- Holds a slide-in module in its bay until a finger releases it. Datum: the module's left side x = 0, front y = 0, underside z = 0.
- Module wall: inner face at x 1; holes for two 3.5 mm rivets at y 55 and 63, z 20; slot at y 4.9 to 18.5, z 18 to 22.
- Module front panel, y 0 to 1: the piece passes through an opening that reaches to x 6.7, z 11.7 to 28.3.
- Bay: retaining edge at y 5, up to 0.5 mm outside the module's side. At least 1.5 mm must engage, and all of it must retract.
- Inlet flange: its side at x 6.7, from y 0 to −4.3, may end the stroke.
- Finger tab: slot 13.3 x 1.1, 11 deep, mouth at y −11.5, centred at x 5.4, z 20. A window 5 long and 7.5 high, centred 6 from the mouth, opens the slot toward the inlet.
- Finger force at y −27: 15 N at most. Pull on the closed latch: 100 N.
- 100,000 needed yearly.

The piece must be spring, catch and tab holder at once, so it is stamped from soft 420 stainless strip, 16 x 0.8 mm, and then hardened to about 46 HRC. Flexing 4.9 mm to the flange, plus preload, takes about 9 N and puts 560 MPa on the front rivet hole. The program draws the leaf free, with the even bow toward the wall that gives the preload; once riveted, it is pressed flat by the wall. The bow runs from y 52.5, just ahead of the front rivet, to y 20, just behind the catch's window, so that the catch is folded from flat sheet. Its radius is 880 mm: 32.5 x (56.8 − 32.5 / 2) / 880 = 1.5 mm at the flange. A sharp bend at the rivet would not do, as the wall would press it flat there and leave the rest of the leaf unloaded. Without the bow the catch has no preload, and the force falls to about 7 N.

The catch is a fin folded out of a window. It stands 2.4 mm outside the module, so 1.9 mm engages at worst. Its front edge is cut and therefore square; a bend would have an outside radius of 2 mm and could cam out. A 22° ramp presses it in on entry. A closed-latch pull twists the 5 mm fold: 100 x 2.85 = 285 N·mm, about 300 MPa.

In front of the flange the leaf steps 4 mm inward to the tab. A lance 4 mm wide springs into the tab's window.

The part in CadQuery (millimetres):

```python
"""Latch leaf, drawn free: with its bow toward the module's wall, which presses it flat when fitted."""

import cadquery as cq
from math import cos, radians, sin, tan

T = 1  # the module's wall
SLIT = 1
CSK_HOLE = 3.6
LATCH_Z, LEAF_W, LEAF_T, LEAF_R = 20, 16, 0.8, 1.2
LEAF_STEP = (5.4, -8.1)
LEAF_RIVETS = (55, 63)
LEAF_ROOT, BOW_END, BOW_R = 52.5, 20, 880  # the free leaf's bow, from the front rivet to behind the catch's window
CATCH_ROOT, CATCH_FACE, CATCH_OUT, CATCH_ANGLE = 17, 5.4, 2.4, 22  # a fin with a ramp, whose cut front edge bears square on the bay's slot
CATCH_FOLD = 5
CATCH_WINDOW = (-4.1, 2.4)
TAB_Y = -11.5
TONGUE_W, TONGUE_L = 13, 10.8
PANE_Y = -17.5
PANE_L = 5
BARB_L, BARB_W, BARB_ANGLE = 4.7, 4, 7


def across(y):
    """Workplane with x and z as its axes; it extrudes toward the front."""
    return cq.Workplane("XZ", origin=(0, y, 0))


def along(x):
    """Workplane with y and z as its axes; it extrudes toward the right."""
    return cq.Workplane("YZ", origin=(x, 0, 0))


def bent(workplane, width, points, t, r):
    """A strip of sheet, bent along its middle line."""
    points = [cq.Vector(*p) for p in points]
    sides = [cq.Vector(0, 0, 1).cross(b - a).normalized() for a, b in zip(points, points[1:])]
    mitres = [(a + b) * (t / 2 / (1 + a.dot(b))) for a, b in zip(sides[:1] + sides, sides + sides[-1:])]
    outline = [p - m for p, m in zip(points, mitres)] + [p + m for p, m in zip(points, mitres)][::-1]
    section = cq.Sketch().polygon([(p.x, p.y) for p in outline + outline[:1]])
    for p, m, a, b in zip(points[1:], mitres[1:], sides, sides[1:]):
        inward = m if a.cross(b).z > 0 else m * -1
        for corner, radius in ((p + inward, r), (p - inward, r + t)):
            nearest = cq.selectors.NearestToPointSelector(corner.toTuple())
            section = section.reset().vertices(nearest).fillet(radius)
    return workplane.placeSketch(section.reset()).extrude(width)


def span(workplane, u0, u1, v0, v1):
    """A rectangle between its limits."""
    return workplane.center((u0 + u1) / 2, (v0 + v1) / 2).rect(u1 - u0, v1 - v0)


def strip(width, points):
    """A strip of the leaf's sheet, centred on the latch's height."""
    return bent(cq.Workplane("XY", origin=(0, 0, LATCH_Z - width / 2)), width, points, LEAF_T, LEAF_R)


x, (step_x, step_y), barb_root = T + LEAF_T / 2, LEAF_STEP, PANE_Y - PANE_L / 2
a, b, foot, relief = radians(CATCH_ANGLE), radians(BARB_ANGLE), T - LEAF_R, CATCH_FACE + CATCH_FOLD + SLIT

leaf = strip(LEAF_W, [(x, LEAF_RIVETS[1] + 4.5), (x, step_y), (step_x, step_y), (step_x, TAB_Y)])
tongue = (
    span(along(step_x - LEAF_T / 2), TAB_Y - TONGUE_L, TAB_Y, LATCH_Z - TONGUE_W / 2, LATCH_Z + TONGUE_W / 2)
    .extrude(LEAF_T)
    .edges("|X and <Y")
    .fillet(1)
)
leaf = leaf.union(tongue)

catch_window = span(along(0), CATCH_FACE - SLIT, CATCH_ROOT + SLIT, *(LATCH_Z + z for z in CATCH_WINDOW))
barb_window = span(along(0), barb_root - 0.5, barb_root + BARB_L + SLIT,
                   LATCH_Z - BARB_W / 2 - SLIT, LATCH_Z + BARB_W / 2 + SLIT)
rivets = along(0).pushPoints([(y, LATCH_Z) for y in LEAF_RIVETS]).circle(CSK_HOLE / 2)
for opening in (catch_window, barb_window, rivets):
    leaf = leaf.cut(opening.extrude(2 * step_x))

# the catch for the bay: its ramp runs on past the fold, and begins inside the wall
fold = bent(across(CATCH_FACE + CATCH_FOLD), CATCH_FOLD,
            [(x, LATCH_Z + LEAF_W / 2), (x, LATCH_Z), (-CATCH_OUT / 2, LATCH_Z)], LEAF_T, LEAF_R)
fin = (
    cq.Workplane("XY", origin=(0, 0, LATCH_Z - LEAF_T / 2))
    .polyline([(foot, CATCH_FACE), (foot, relief), (T + SLIT, relief), (T + SLIT, CATCH_ROOT), (T, CATCH_ROOT),
               (-CATCH_OUT, CATCH_ROOT - (T + CATCH_OUT) / tan(a)), (-CATCH_OUT, CATCH_FACE)])
    .close()
    .extrude(LEAF_T)
)
leaf = leaf.union(fold).union(fin)

# the barb that holds the tab
barb = strip(BARB_W, [(step_x, barb_root - 1), (step_x, barb_root),
                      (step_x + BARB_L * sin(b), barb_root + BARB_L * cos(b))])
leaf = leaf.union(barb)

# the bow that gives the preload: it turns toward the wall, and all in front of it turns along
bow_angle = (LEAF_ROOT - BOW_END) / BOW_R / radians(1)
rear = leaf.intersect(span(along(-LEAF_W), LEAF_ROOT, 2 * LEAF_ROOT, 0, 2 * LATCH_Z).extrude(2 * LEAF_W))
front = leaf.intersect(span(along(-LEAF_W), -LEAF_ROOT, BOW_END, 0, 2 * LATCH_Z).extrude(2 * LEAF_W))
bow = (
    span(across(LEAF_ROOT), T, T + LEAF_T, LATCH_Z - LEAF_W / 2, LATCH_Z + LEAF_W / 2)
    .revolve(bow_angle, (-BOW_R, 0), (-BOW_R, -1))  # the axis, seen from the middle of the strip
)
front = (
    front.translate((0, LEAF_ROOT - BOW_END, 0))
    .rotate((x - BOW_R, LEAF_ROOT, 0), (x - BOW_R, LEAF_ROOT, -1), bow_angle)
)
result = rear.union(bow).union(front)
```
